- Keeps a finger clip from sliding sideways off the tip of a drive chain. Dovetails carry the finger's load; this part carries none.
- Datum: the tip's hinge axis, x toward its nose at 10.5 mm. The tip is 7.6 mm thick.
- Fixing: a 2.5 mm keyway in the nose from x = 9, a slit 1.1 mm thick and 3.9 mm wide that runs from the nose back to x = 3.8, and an M2 screw across the slit at x = 6.4.
- The clip's two jaws lie along lines that start at x = 10.2, 4.1 mm either side of the middle, and run back and outward at 34°. They reach from 3.9 to 9.7 mm along these.
- Each jaw has a nose 7.7 mm wide, down to 0.95 mm outside its line, and shoulders 10 mm wide at 1.55 mm. These levels hold in the middle plane; toward both sides a draft of 0.5° takes the faces further out.
- On each flank of the tip a ledge 9.8 mm wide stops a pinched leg. It lies 2 mm inside the jaw's line, from 7.2 to 8.8 mm along it.
- The clip snaps on by itself, and comes off only when both sides are pinched by hand.
- Wiped daily. 4,000 a year.

The jaws lie in a V, so the spring is a V too, with one leg under each jaw. Acetal is the choice for a part that is bent at every fitting.

Each leg has a window 8 mm wide, through which the tip's flank stands. What remains are two rails, 1.7 mm thick and 1.7 mm wide, and these do the bending. On them barbs rise to 1.7 mm, one on each side of the jaw's nose. They press on the shoulders, and overlap the nose by 0.6 mm. The preload would be 0.15 mm, but at the rails, 4 mm from the middle, the drafts of lock and jaw take 0.08 mm of it. The 0.07 mm left can be lost in the scatter of two mouldings, and the clip may then rattle: the barbs must rise to 1.8 mm before the mould is cut, which gives 0.17 mm. The barbs' outer edges slope, so an arriving clip pushes them down.

Pads at the ends of the legs take finger and thumb. Releasing one side alone leaves the other locked. The pinch should be a few newtons, to be tested.

A key fills the nose's keyway, and a 1 mm fin with a 2.2 mm hole lets the tip's own screw hold the lock. One forked slide in the mould forms both windows.

The model, in CadQuery:

```python
"""Chain lock. A V spring that carries no load of the finger: its barbs stand on both sides of the clip's jaws, and press on their shoulders.
Both pads must be pinched, with about 4 N, before the clip slides off."""

import math
import cadquery as cq

TIP_SCREW = 6.4
LOCK_ROOT, LOCK_SPREAD, LOCK_THICK, LOCK_HALF, LOCK_WINDOW, LOCK_NOSE = (10.2, 4.1), 34, 1.7, 5.7, 4, 10.5
LOCK_WINDOW_Y, LOCK_KEY, LOCK_FIN = (2.8, 11.2), (9, 1.2), (4.3, 1.9, 0.5)  # key and fin: from x, half width, half thickness
LOCK_RAMP = (6.5, 8.6)
LOCK_PAD = (10.5, 14.6)
BARB = 1.7


def toward(start, length, angle):
    return start[0] + length * math.cos(math.radians(angle)), start[1] + length * math.sin(math.radians(angle))


def outline(corners, level=0, inset=0):
    """A wire through counterclockwise corners (x, y) or (x, y, radius), with its walls moved inward by the inset."""
    bends = []
    for before, corner, after in zip(corners[-1:] + corners[:-1], corners, corners[1:] + corners[:1]):
        point = cq.Vector(corner[0], corner[1], level)
        into = (point - cq.Vector(before[0], before[1], level)).normalized()
        away = (cq.Vector(after[0], after[1], level) - point).normalized()
        turn = into.cross(away).z
        inward = (away - into) * (1 / turn)
        tip = point + inward * inset
        if len(corner) > 2:
            center = point + inward * math.copysign(corner[2], turn)
            radius = corner[2] - math.copysign(inset, turn)
            reach = radius * abs(turn) / (1 + into.dot(away))
            bends.append((tip - into * reach, center + (tip - center).normalized() * radius, tip + away * reach))
        else:
            bends.append((tip, None, tip))
    edges = []
    for (start, middle, end), following in zip(bends, bends[1:] + bends[:1]):
        if middle is not None:
            edges.append(cq.Edge.makeThreePointArc(start, middle, end))
        edges.append(cq.Edge.makeLine(end, following[0]))
    return cq.Wire.assembleEdges(edges)


def both_sides(corners):
    return [*corners, *((x, -y, *radius) for x, y, *radius in reversed(corners))]


def drafted(corners, height, taper):
    """The outline drawn up along Z, narrowing on the way."""
    inset = height * math.tan(math.radians(taper))
    return cq.Workplane(obj=cq.Solid.makeLoft([outline(corners), outline(corners, height, inset)], True))


def on_leg(along, out):
    """A point of the leg at +y, from the middle of its root."""
    return toward(toward(LOCK_ROOT, along, 180 - LOCK_SPREAD), out, 90 - LOCK_SPREAD)


def lock_tab(size, half_height):
    """The key by which the lock sits in the tip's nose, or the fin through which the tip's screw holds it."""
    return cq.Workplane("XY", origin=(size[0], 0, 0)).box(
        LOCK_NOSE + 0.3 - size[0], 2 * size[1], 2 * half_height, centered=(False, True, True))


def lock_windows():
    """One in each leg, drawn by a slide along -x. The tip's flank stands through it, and its two rails are the spring."""
    low, high = LOCK_WINDOW_Y
    middle = (low + high) / 2
    return cq.Workplane("XY").pushPoints([(2, -middle), (2, middle)]).box(24, high - low, 2 * LOCK_WINDOW)


half = LOCK_THICK / 2
leg = [(LOCK_NOSE + LOCK_THICK, 2.4, 3), (*on_leg(-0.3, half), 3), on_leg(LOCK_RAMP[0], half), on_leg(LOCK_RAMP[1], BARB), on_leg(LOCK_PAD[0] - 0.3, BARB),
       on_leg(LOCK_PAD[0], 2), (*on_leg(LOCK_PAD[1], 2), 0.5), (*on_leg(LOCK_PAD[1], -1.5), 0.5), on_leg(LOCK_PAD[0] + 1.8, -1.5), on_leg(LOCK_PAD[0], -half),
       (*on_leg(0.3, -half), 1.5), (LOCK_NOSE, 1.8, 1)]
lead_in = [(half - 0.1, LOCK_HALF + 0.1), (BARB + 0.1, LOCK_HALF - 1.1), (BARB + 0.1, LOCK_HALF + 0.1)]

ramps = (
    cq.Workplane("YZ", origin=(-LOCK_RAMP[0], 0, 0))
    .polyline(lead_in).close()
    .extrude(LOCK_RAMP[0] + 0.4 - LOCK_PAD[0])
    .rotate((0, 0, 0), (0, 0, 1), -LOCK_SPREAD)
    .translate((*LOCK_ROOT, 0))
    .mirror("XY", union=True)
    .mirror("XZ", union=True)
)
screw_hole = cq.Workplane("XY").center(TIP_SCREW, 0).circle(1.1).extrude(LOCK_HALF + 1, both=True)

result = (
    drafted(both_sides(leg), LOCK_HALF, 0.6)
    .mirror("XY", union=True)
    .union(lock_tab(LOCK_KEY, LOCK_HALF - 1))
    .union(lock_tab(LOCK_FIN, LOCK_FIN[2]))
    .cut(screw_hole)
    .cut(lock_windows())
    .cut(ramps)
)
```
